Behind the drive wheels of a robotic mower, the space between body and lawn must be screened, so that feet and hands don't reach the cutter from the sides or the rear. x counts back from the drive axle, z up from the lawn, in mm.
- Tub: six bosses, 8 mm across, end at z 107, at (165, ±151), (238, ±151), (381, ±30), for 3.9 mm screws from below.
- Shell: its lower edge is at z 108, up to 187 from the centre and back to x 404.
- Drive wheels: 104 radius about x 0.
- Casters: swing full circles of 57 radius about (284, ±127), up to z 70.
- Cutter: its blade tips turn on a circle of 100 radius about x 136, 20 to 60 above the lawn; the deck's own shield ends 5 below them at the sides and the rear.
- At least 40 clear of the lawn; within a mower width of 430.
- Knocks: an 8.9 kg mower backing into a wall at 0.45 m/s, 0.9 J.
- Wet grass, stones, sun.

The screen has to go round three sides and stay clear of four wheels, so it is one U-shaped wall, open to the front and below. It is moulded in PP, which gives when knocked and shrugs off wet grass. Sun makes plain PP brittle, so it must be a grade stabilised against UV.

The wall is 2.5 mm thick and runs from 48 to 107 mm above the lawn, 1 mm under the shell. It starts at x 108, 4 mm behind the wheels' lugs. Its widest point is 191 mm from the centre; beside the casters the wall leaves about 4.5 mm to a wheel swung outward.

The flanks lean in by 2 mm toward the top for draft, then turn inward as a narrow flange that stiffens the long sides. From this flange six tabs, 16 mm wide, reach under the tub's bosses. Their 4.4 mm holes leave the 3.9 mm screws some play for shrinkage.

The skirt does not keep hands off the cutter: a flat hand, about 30 mm thick, or a child's foot passes under the 48 mm edge, and the blade tips turn only 191 - 100 = 91 mm inside it. At the highest cut the deck's shield ends at 55 mm and doesn't stop them either, and an edge at 40 mm, the lowest allowed, would still let them through. So both flanks and the tail carry a warning label, 80 x 40 mm, not to reach under the mower and to keep children off the lawn while it mows. Common labels peel off PP, so these have an adhesive made for it, on a film that stands sun and wet. The designers of the casters and the controls are asked for a stop on lifting: the casters drop 5 mm when the mower is lifted, and the disc must then be braked to a stand within a second.

Neither keeps out a hand that reaches under a mower standing on the lawn. The reach under the edge remains a risk, and the need to keep hands and feet from the cutter is missed: no edge that clears the lawn by 40 mm shuts out a hand of 30 mm. Whether to accept this risk, or to give up clearance for a much lower edge, is for the lead engineer to decide.

CAD program (CadQuery, mm):

```python
"""Skirt."""

import math
import cadquery as cq

THIN = 2.5
SHUT_OFF = 3.5  # lean of the edges between which the halves of a mould shut on each other
CLEAR = 4.4
SIDES = (-1, 1)
SKIRT_FOOT, SKIRT_KNEE, SKIRT_TOP = 48, 99, 107
SKIRT_PLAN = [(108, 184, 3), (121, 191, 8), (351, 188, 80), (405, 70, 190)]
SKIRT_TOP_PLAN = [(111, 180, 3), (122, 183, 8), (359, 163, 62), (402, 62, 190)]
COVER_SCREWS = [(-131, 50), (-50, 121), (50, 121), (165, 151), (238, 151), (321, 113), (381, 30)]
SKIRT_SCREWS = [COVER_SCREWS[k] for k in (3, 4, 6)]


def paired(spots):
    """Each spot and its twin on the other side."""
    return [(x, side * y) for x, y in spots for side in SIDES]


def lean(height, draft):
    return abs(height) * math.tan(math.radians(draft))


def whole(half):
    """All corners of a plan, clockwise, from those of its right half."""
    return [*half, *((x, -y, r) for x, y, r in reversed(half))]


def outline(corners, z=0.0, grow=0.0):
    """A closed line through clockwise corners (x, y, radius), moved outward by grow."""
    spots, bends = [cq.Vector(x, y, 0) for x, y, _ in corners], []
    for k, (spot, corner) in enumerate(zip(spots, corners)):
        come, go = (spot - spots[k - 1]).normalized(), (spots[(k + 1) % len(spots)] - spot).normalized()
        left, right = cq.Vector(-come.y, come.x, 0), cq.Vector(-go.y, go.x, 0)
        spot = spot + (left + right) * (grow / (1 + left.dot(right)))
        turn = math.atan2(go.cross(come).z, come.dot(go))
        radius = max(corner[2] + grow * math.copysign(1, turn), 0.3) if corner[2] else 0
        reach = radius * math.tan(abs(turn) / 2)
        middle = spot + (go - come).normalized() * (radius * (1 / math.cos(turn / 2) - 1))
        bends.append((spot - come * reach, middle, spot + go * reach, radius))
    line = cq.Workplane("XY", origin=(0, 0, z)).moveTo(bends[0][0].x, bends[0][0].y)
    for (_, middle, end, radius), following in zip(bends, bends[1:] + bends[:1]):
        if radius:
            line = line.threePointArc((middle.x, middle.y), (end.x, end.y))
        line = line.lineTo(following[0].x, following[0].y)
    return line.close()


def tiers(*levels):
    """A solid with straight flanks through levels (half plan, z, grow)."""
    wires = [outline(whole(half), z, grow).val() for half, z, grow in levels]
    return cq.Workplane(obj=cq.Solid.makeLoft(wires, True))


def slab(half, z0, z1, grow=0.0):
    return outline(whole(half), z0, grow).extrude(z1 - z0)


def skirt_body(wall=0.0):
    return tiers(
        (SKIRT_PLAN, SKIRT_FOOT - wall, -wall),
        (SKIRT_PLAN, SKIRT_KNEE - wall / 2, -wall - 2),
        (SKIRT_TOP_PLAN, SKIRT_TOP - wall, -wall * 0.6),
    )


def skirt_mouth():
    plan = [(95, 172, 0), (150, 172, 0), (350, 154, 58), (393, 58, 180)]
    top, bottom = SKIRT_TOP + 5, SKIRT_FOOT - 5
    return tiers((plan, top, 0), (plan, bottom, lean(top - bottom, SHUT_OFF)))


# flanks and tail stay plain outside, for warning labels of 80 x 40
skirt = skirt_body().cut(skirt_body(THIN)).cut(skirt_mouth())

# tabs that reach under the tub's bosses
for x, y in paired(SKIRT_SCREWS):
    tab = (
        slab([(-7, 8, 3), (40, 8, 0)], SKIRT_TOP - THIN, SKIRT_TOP)
        .rotate((0, 0, 0), (0, 0, 1), 0 if abs(y) < 100 else math.copysign(90, y))
        .translate((x, y, 0))
    )
    skirt = skirt.union(tab.intersect(slab(SKIRT_TOP_PLAN, 100, 110, -1)))

skirt = skirt.cut(
    cq.Workplane("XY", origin=(0, 0, 100)).pushPoints(paired(SKIRT_SCREWS)).circle(CLEAR / 2).extrude(10)
)

result = skirt
```
